- Closes the left side of a warehouse robot's base, over the drive wheel.
- Datum: ground under the wheel axle, on the centre line.
- Wheel: 385 to 435 left, up to 209 high at full bump.
- Side plate: outer face 481 left, with M5 threads 50 high, 407 ahead and 350 behind.
- Inner frame plate: top edge 195 high and 283 left, with M5 threads 420 and 100 ahead. The deck's underside is 197 high and its edge is 291 left; its screws pass through the cover's edge too.
- Formed end covers begin 470 ahead and 370 behind.
- Mast column: 155 to 311 behind, out to 402 left. The lift's carriage comes down beside the base from 103 behind, out to 340 left.
- Turned sideways, the fork comes down over the cover to 273 high.
- It comes off for service. 300 a year; visible; knocked by totes and boots.

The long, straight shape with one changing edge suits bent sheet and needs no tool. It is 2 mm S235, laser cut, bent on the brake and powder coated.

From the hem, 30 above the ground, it rises against the side plate to 215. It then slopes up to a ridge 250 high and 347 left. This passes the wheel at full bump by about 16 and stays 23 under the fork. A 45° slope falls inward to a flange that lies between frame plate and deck.

The inner slope must give way to the lift. It runs out between 55 and 100 behind the axle. From there back only the outer roof remains, and ends 3 short of the column.

The cover is 838 long, with a 1 mm gap at each end cover. Two screws hold the side, and two of the deck's screws hold the flange through 6.6 holes. A 76 × 14 slot lies in the roof, 428 ahead.

The part in build123d (millimetres):

```python
"""Left side cover."""

import math
from build123d import *

CLEAR = {3: 3.4, 4: 4.5, 5: 5.5, 6: 6.6, 8: 9, 10: 11, 12: 13.5}  # ISO 273 medium
PLATE = 10
FLOOR_Z = 30
SIDE_Y = 471
SIDE_OUT = SIDE_Y + PLATE
SPINE_Y = 278
SPINE_MID = SPINE_Y + PLATE / 2
DECK_Z, DECK_T = 200, 3
WEB_TOP = DECK_Z - DECK_T
NOSE_SEAM, REAR_SEAM = -470, 370
GUTTER_Y = 297
RIDGE = (347, 250)
EAVES_Z = 215
SIDE_T, SIDE_FLANGE, SIDE_NOTCH = 2, 266, (55, 100, 405)
SPINE_TOP = WEB_TOP - SIDE_T
POD_SLOT = (-428, 383, 76, 14)  # middle, length and width
SIDE_SCREWS = [(-407, 50), (350, 50)]
SPINE_SCREWS = (-420, -100)
X, Y, Z = Vector(1, 0, 0), Vector(0, 1, 0), Vector(0, 0, 1)
FOOT = (Align.CENTER, Align.CENTER, Align.MIN)
CUT = Mode.SUBTRACT


def on(point, up=Z, x=None):
    """The place at a point, with its z along up."""
    return Plane(Vector(point), x_dir=x or (Y if abs(Vector(up).normalized().X) > 0.9 else X - Vector(up).normalized() * Vector(up).normalized().X), z_dir=up).location


def outline(corners):
    """A flat face through corners (u, v) or (u, v, radius)."""
    points, runs, edges = [Vector(*c[:2]) for c in corners], [], []
    for k, (corner, p) in enumerate(zip(corners, points)):
        a, b = (points[k - 1] - p).normalized(), (points[(k + 1) % len(points)] - p).normalized()
        r, half = corner[2] if len(corner) > 2 else 0, math.radians(a.get_angle(b)) / 2
        runs.append((p + a * (r / math.tan(half)), p + (a + b).normalized() * (r / math.sin(half) - r), p + b * (r / math.tan(half))) if r else (p, None, p))
    for (start, middle, end), following in zip(runs, runs[1:] + runs[:1]):
        if middle is not None:
            edges.append(Edge.make_three_point_arc(start, middle, end))
        if (following[0] - end).length > 1e-6:
            edges.append(Edge.make_line(end, following[0]))
    face = Face(Wire(edges))
    return face if face.normal_at().Z > 0 else -face


def folded(line, t, r=None):
    """The corners of a bent strip: one face follows the line, and the metal lies to its left. r, or a corner's third number, is the inside radius."""
    points, near, far = [Vector(*p[:2]) for p in line], [], []
    for k, p in enumerate(points):
        before, after = (p - points[k - 1] if k else points[1] - p).normalized(), (points[k + 1] - p if k + 1 < len(points) else p - points[k - 1]).normalized()
        left = Z.cross(before + after).normalized()
        q, turn, inside = p + left * (t / left.dot(Z.cross(before))), before.cross(after).Z, line[k][2] if len(line[k]) > 2 else r or t
        near.append((p.X, p.Y, inside + t * (turn > 0) if abs(turn) > 1e-6 else 0))
        far.append((q.X, q.Y, inside + t * (turn < 0) if abs(turn) > 1e-6 else 0))
    return near + far[::-1]


def prism(axis, corners, start, end, mode=Mode.ADD):
    """Sketches the corners square to an axis (X: y, z; Y: x, z; Z: x, y) and extrudes them along it."""
    plane = {"X": Plane.YZ.offset(start), "Y": Plane.XZ.offset(-start), "Z": Plane.XY.offset(start)}[axis]
    with BuildSketch(plane) as sketch:
        add(outline(corners))
    extrude(sketch.sketch, amount=end - start, dir={"X": X, "Y": Y, "Z": Z}[axis], mode=mode)


def bosses(d, points, along, length, mode=Mode.ADD):
    with Locations(*[on(p, along) for p in points]):
        Cylinder(d / 2, length, align=FOOT, mode=mode)


def holes(d, points, along, depth):
    bosses(d, points, along, depth, CUT)


def make_right_side_cover():
    gutter, ridge, eaves, hem = (GUTTER_Y - DECK_T, WEB_TOP, 3), (*RIDGE, 8), (SIDE_OUT + SIDE_T, EAVES_Z, 8), (SIDE_OUT + SIDE_T, FLOOR_Z)
    fall = Vector(0, eaves[0] - ridge[0], eaves[1] - ridge[1]).normalized()
    roof = lambda y: (y, ridge[1] + (y - ridge[0]) * fall.Z / fall.Y)
    slope = Plane((0, *gutter[:2]), x_dir=X, z_dir=(0, -1, 1))
    run = math.dist(gutter[:2], ridge[:2])
    with BuildPart() as part:
        prism("X", folded([hem, eaves, ridge, gutter, (SIDE_FLANGE, WEB_TOP)], SIDE_T), NOSE_SEAM + 1, SIDE_NOTCH[0])
        prism("X", folded([hem, eaves, ridge, (ridge[0] - 14, ridge[1] - 14)], SIDE_T), SIDE_NOTCH[0], SIDE_NOTCH[1])
        prism("X", folded([hem, eaves, roof(SIDE_NOTCH[2])], SIDE_T), SIDE_NOTCH[1], REAR_SEAM - 1)
        with BuildSketch(slope):  # the inner slope runs out toward the column
            add(outline([(SIDE_NOTCH[0], 8), (SIDE_NOTCH[1], run - 14 * math.sqrt(2)), (SIDE_NOTCH[0], run - 14 * math.sqrt(2))]))
        extrude(amount=-SIDE_T)
        with BuildSketch(Plane((POD_SLOT[0], *roof(POD_SLOT[1])), x_dir=X, z_dir=X.cross(fall))):
            SlotOverall(*POD_SLOT[2:])
        extrude(amount=-SIDE_T, mode=CUT)
        holes(CLEAR[5], [(x, SIDE_OUT, z) for x, z in SIDE_SCREWS], Y, SIDE_T)
        holes(CLEAR[6], [(x, SPINE_MID, SPINE_TOP) for x in SPINE_SCREWS], Z, SIDE_T)
    return part.part


shape = make_right_side_cover()

with BuildPart() as part:
    add(shape)
    mirror(about=Plane.XZ, mode=Mode.REPLACE)

result = part.part
```
